This housing ends the robot's forearm and holds the wrist joint's gearing. Joint axis x and tube axis z cross at the origin; mm.

- Reducer: 60 across, standing on x = 12 and facing +x; ten M3 on a 54 circle, every 30 degrees except at 0 and 180 from z.
- Bearing ring: 71 across, from x = 16.5 to 37. It is centred on the reducer's last 2 mm, and the M3 screws pass through it.
- Cover at x = -14: spigot 46.94; M2.5 on a 57 circle at 70/135/225/290 degrees.
- Tube: 49.6 outside, starting at z = 39. A plug inside it has four M4 threads at z = 51.5, every 90 degrees.
- The motor lies in the tube. Its nose, 18 across, points at the joint. A 2:1 bevel pair of module 1, 30 teeth on the wheel, turns the corner.
- A cable in an 8 mm sleeve passes at x = -8.6, y = 18.4.

The joint bends the tube with up to 70 N m. Outdoors, IP65. The joint must come off the tube again. 40 a year.

The bevel gears only run well if motor and reducer are held by the same piece. So drum and collar are one block of 6061, milled from five sides: both faces of the drum, the collar's mouth and, for two of its screws, both flanks.

The drum is 66 mm across, 3 mm of wall round the reducer's 60.04 mm seat. A 47 mm bore goes through to the cover and clears the bevel wheel. An 18.06 mm bore centres the motor's nose in the drum itself, so the tube's play doesn't reach the teeth.

The collar is 55 mm outside and 22 deep. Its 49.64 mm bore lets the tube slide in through an O-ring near the mouth. Four countersunk screws then pinch the tube between collar and plug, which takes up that play. Without them, the joint slides off.

The round drum runs into the collar over a 40 degree cone with an 8 mm blend, so there is no sharp corner at ±y, where the 70 N m pulls hardest. One remains at z = 36, where the collar overhangs the drum's two flat faces. The 70 N m puts only about 5 N/mm² on the section there, which 6061 bears even with the corner's notch effect.

The model, in CadQuery:

```python
"""Wrist drum."""

import math
import cadquery as cq

BUSH_D = 8
GLAND_DEEP, GLAND_WIDE = 1.2, 2.15  # the room of an O-ring of 1.5 cord
FORE_D = 50
SKIM = 0.2
SOCKET_PLAY = 0.04
TUBE_SEAL_IN = 2.6
UNIT_D, UNIT_SPLINE, UNIT_CIRCLE, UNIT_SCREW = 60, 6.5, 54, 3
UNIT_PLACES = (30, 60, 90, 120, 150, 210, 240, 270, 300, 330)
UNIT_X = 12
SKIRT = 2
PLUG_LONG, PLUG_SCREWS = 22, 12.5
DRUM_D, BACK, BORE = 66, -14, 47
COLLAR, UNDER, FLARE, SOCKET = 55, 36, 37, 39
THREAD, WAY, COVER_CIRCLE = 4, (-8.6, 18.4), 57
MOTOR_PILOT = 18
PITCH = {2.5: 0.45, 3: 0.5}
CLEAR = {4: 4.5}  # ISO 273 medium
LEAD = 0.5
SLIP = 0.06
COVER_ANGLES = (70, 135, 225, 290)


def sin(degrees):
    return math.sin(math.radians(degrees))


def cos(degrees):
    return math.cos(math.radians(degrees))


def tapped(d, deep):
    """A blind thread, with the tap drill two pitches deeper."""
    core, end = (d - PITCH[d]) / 2, -deep - 2 * PITCH[d]
    return (
        cq.Workplane("XZ")
        .polyline([(0, 0), (d / 2, 0), (d / 2, -deep), (core, -deep), (core, end), (0, end - 0.6 * core)])
        .close()
        .revolve(360, (0, 0, 0), (0, 1, 0))
        .val()
    )


def countersunk(d, deep):
    """For ISO 10642 heads, 2.24 d across."""
    head, shank = 1.12 * d, CLEAR[d] / 2
    return (
        cq.Workplane("XY")
        .polyline([(0, 0), (0, head), (shank - head, shank), (-deep, shank), (-deep, 0)])
        .close()
        .revolve(360, (0, 0, 0), (1, 0, 0))
        .val()
    )


def screws_along_x(tool, x, way, d, angles):
    """Screw holes on a circle about the joint's axis; way points out of the material."""
    return (
        cq.Workplane(cq.Plane(origin=(x, 0, 0), xDir=(0, 0, 1), normal=(way, 0, 0)))
        .pushPoints([(d / 2 * cos(a), d / 2 * sin(a)) for a in angles])
        .eachpoint(lambda loc: tool.moved(loc), True)
    )


def blended_tee(d, back, front, collar, under, flare, top):
    """A barrel along x that flares into a round collar along z."""
    r, out, blend = d / 2, d, 8
    barrel = (
        cq.Workplane("YZ", origin=(back, 0, 0))
        .moveTo(-r, 0)
        .threePointArc((0, -r), (r, 0))
        .lineTo(r, top)
        .lineTo(-r, top)
        .close()
        .extrude(front - back)
    )
    block = cq.Workplane("XY", origin=(0, 0, under)).box(2 * out, d, top - under, centered=(True, True, False))

    # the centre of the arc between the flare and the collar
    x, z = collar / 2 + blend, flare + blend * cos(70) / sin(70)
    envelope = (
        cq.Workplane("XZ")
        .moveTo(0, -d)
        .lineTo(out, -d)
        .lineTo(out, flare - (out - collar / 2) * cos(40) / sin(40))
        .lineTo(x - blend * cos(40), z - blend * sin(40))
        .threePointArc((x - blend * cos(20), z - blend * sin(20)), (collar / 2, z))
        .lineTo(collar / 2, top - 0.8)
        .lineTo(collar / 2 - 0.8, top)
        .lineTo(0, top)
        .close()
        .revolve(360, (0, 0, 0), (0, 1, 0))
    )
    return barrel.union(block).intersect(envelope)


def joint_bore(face, front):
    """The reducer's seat in the +x face and the bore behind it."""
    r, seat = BORE / 2, (UNIT_D + 0.04) / 2
    return (
        cq.Workplane("XY")
        .polyline([
            (BACK, 0),
            (BACK, r + LEAD),
            (BACK + LEAD, r),
            (face, r),
            (face, seat),
            (front - LEAD, seat),
            (front, seat + LEAD),
            (front, 0),
        ])
        .close()
        .revolve(360, (0, 0, 0), (1, 0, 0))
    )


def collar_bore(bore, top):
    """The tube's socket with its O-ring's groove, and the seat of the motor's nose below."""
    r, nose = bore / 2, (MOTOR_PILOT + SLIP) / 2
    groove, z = FORE_D / 2 - SKIM + GLAND_DEEP, top - TUBE_SEAL_IN
    return (
        cq.Workplane("XZ")
        .polyline([
            (0, 10),
            (nose, 10),
            (nose, SOCKET - LEAD),
            (nose + LEAD, SOCKET),
            (r, SOCKET),
            (r, z - GLAND_WIDE / 2),
            (groove, z - GLAND_WIDE / 2),
            (groove, z + GLAND_WIDE / 2),
            (r, z + GLAND_WIDE / 2),
            (r, top - LEAD),
            (r + LEAD, top),
            (0, top),
        ])
        .close()
        .revolve(360, (0, 0, 0), (0, 1, 0))
    )


def make_wrist_drum():
    """A joint's drum: the reducer sits in its +x face, the motor in its collar, and the bevel gears between them. The motor's nose centres the pinion in the drum itself."""
    face, top = UNIT_X, SOCKET + PLUG_LONG
    front = face + UNIT_SPLINE - SKIRT - 0.2
    bore = FORE_D - 2 * SKIM + SOCKET_PLAY

    tube_screw = countersunk(THREAD, (COLLAR - bore) / 2 + 1)
    tube_screws = (
        cq.Workplane("XY", origin=(0, 0, SOCKET + PLUG_SCREWS))
        .polarArray(COLLAR / 2, 0, 360, 4)
        .eachpoint(lambda loc: tube_screw.moved(loc), True)
    )
    bush = cq.Workplane("XY", origin=(*WAY, 5)).circle(BUSH_D / 2).extrude(SOCKET - 5)

    return (
        blended_tee(DRUM_D, BACK, front, COLLAR, UNDER, FLARE, top)
        .cut(joint_bore(face, front))
        .cut(screws_along_x(tapped(UNIT_SCREW, 8.5), face, 1, UNIT_CIRCLE, UNIT_PLACES))
        .cut(screws_along_x(tapped(2.5, 5.8), BACK, -1, COVER_CIRCLE, COVER_ANGLES))
        .cut(collar_bore(bore, top))
        .cut(tube_screws)
        .cut(bush)
    )


result = make_wrist_drum()
```
